Please design the cover for a hatch in the belly of a sewer crawler. It also carries the power board.

Take the middle of the hatch as datum, on the hull's flat underside, z up into the hull. The opening is 46 x 77 mm with 6.5 mm corner radii, in a face 62 mm wide. The hull has M3 threads at x ±28, y ±14 and ±42. The seal is an O-ring of 1.5 mm cord.

The board measures 42 x 72 mm. Its holes are at x ±17, y ±31, for M3 standoffs with 6 mm studs, and its underside must sit at z 4.

The hull holds 0.7 bar of gas; outside there may be 10 m of water and gravel. Keep the plate within 8 mm below the hull, screw heads included. We make 150 a year.

A plate that seals and carries a board should have no hole through it inside its seal. So I mill it from aluminium 6061-T6 with four 7 mm bosses in one piece, 4 mm high. Their blind M3 threads leave 2.7 mm of metal beneath.

The plate is 62 x 94 x 5 mm. Water at 1 bar bends it across the 46 mm opening with 0.1 × 46²/(2 × 5²) = 4 MPa. Gas pushes outward with about 280 N, or 35 N on each of eight screws.

The O-ring groove is 2 mm wide and 1.15 mm deep, and follows the hatch 0.7 mm outside its edge. That leaves 0.6 mm between groove and screw holes, all that the narrow rim allows. Dark anodising protects the surface.

The part in build123d (millimetres):

```python
"""Bottom plate."""

from build123d import *

X, Y, Z = Vector(1, 0, 0), Vector(0, 1, 0), Vector(0, 0, 1)
SIDES = (-1, 1)
PITCH = {1.6: 0.35, 2: 0.4, 2.5: 0.45, 3: 0.5, 4: 0.7, 5: 0.8, 6: 1}
CLEAR = {1.6: 1.8, 2: 2.2, 2.5: 2.9, 3: 3.4, 4: 4.5, 6: 6.6}
GROOVE = {1: (1.4, 0.75), 1.5: (2, 1.15)}  # O-ring cord: width and depth of its groove
HULL_X = 31
BAY_X = 23
BAY_R = 6.5
HATCH_L = 77
SOLE_L = 94
SOLE_T = 5
BOSS_D = 7
BOSS_H = 4
SEAL_OFFSET = 1.7
RIM_SCREW_X = 28
SOLE_SCREWS = [(s * RIM_SCREW_X, 28 * k) for s in SIDES for k in (-1.5, -0.5, 0.5, 1.5)]
BOARD_HOLES = [(s * 17, k * 31) for s in SIDES for k in SIDES]


def facing(point, way, x_dir=None):
    """A place with its z along way."""
    return Location(Plane(Vector(point), x_dir or (X if abs(way.X) < 0.5 else Y), way))


def holes(points, way, d, depth, lead=0):
    with Locations(*[facing(p, way) for p in points]):
        Hole(d / 2, depth)
        if lead:
            Cone(d / 2, d / 2 + lead, lead, align=(Align.CENTER, Align.CENTER, Align.MAX), mode=Mode.SUBTRACT)


def tapped(points, way, size, depth, pitch=None):
    """Blind threads; the tap drill goes two pitches deeper."""
    pitch = pitch or PITCH[size]
    with Locations(*[facing(p, way) for p in points]):
        CounterBoreHole((size - pitch) / 2, size / 2, depth, depth + 2 * pitch)


def rounded(half_width, y0, y1, radius, grow=0):
    with BuildSketch() as outline:
        with Locations((0, (y0 + y1) / 2)):
            RectangleRounded(2 * (half_width + grow), y1 - y0 + 2 * grow, radius + grow)
    return outline.sketch


def groove(outline, plane, cord):
    """An O-ring groove along outline(0), sunk into the face that plane lies on."""
    width, depth = GROOVE[cord]
    extrude(plane * outline(width / 2).cut(outline(-width / 2)), depth, dir=-plane.z_dir, mode=Mode.SUBTRACT)


def hatch_seal(grow):
    return rounded(BAY_X, -HATCH_L / 2, HATCH_L / 2, BAY_R, SEAL_OFFSET + grow)


def sole_outline():
    return rounded(HULL_X, -SOLE_L / 2, SOLE_L / 2, 3)


with BuildPart() as plate:
    extrude(sole_outline(), -SOLE_T)
    groove(hatch_seal, Plane.XY, 1.5)
    with Locations(*BOARD_HOLES):
        Cylinder(BOSS_D / 2, BOSS_H, align=(Align.CENTER, Align.CENTER, Align.MIN))
    tapped([(x, y, BOSS_H) for x, y in BOARD_HOLES], Z, 3, 5.3)
    holes([(x, y, -SOLE_T) for x, y in SOLE_SCREWS], -Z, CLEAR[3], SOLE_T)

result = plate.part
```
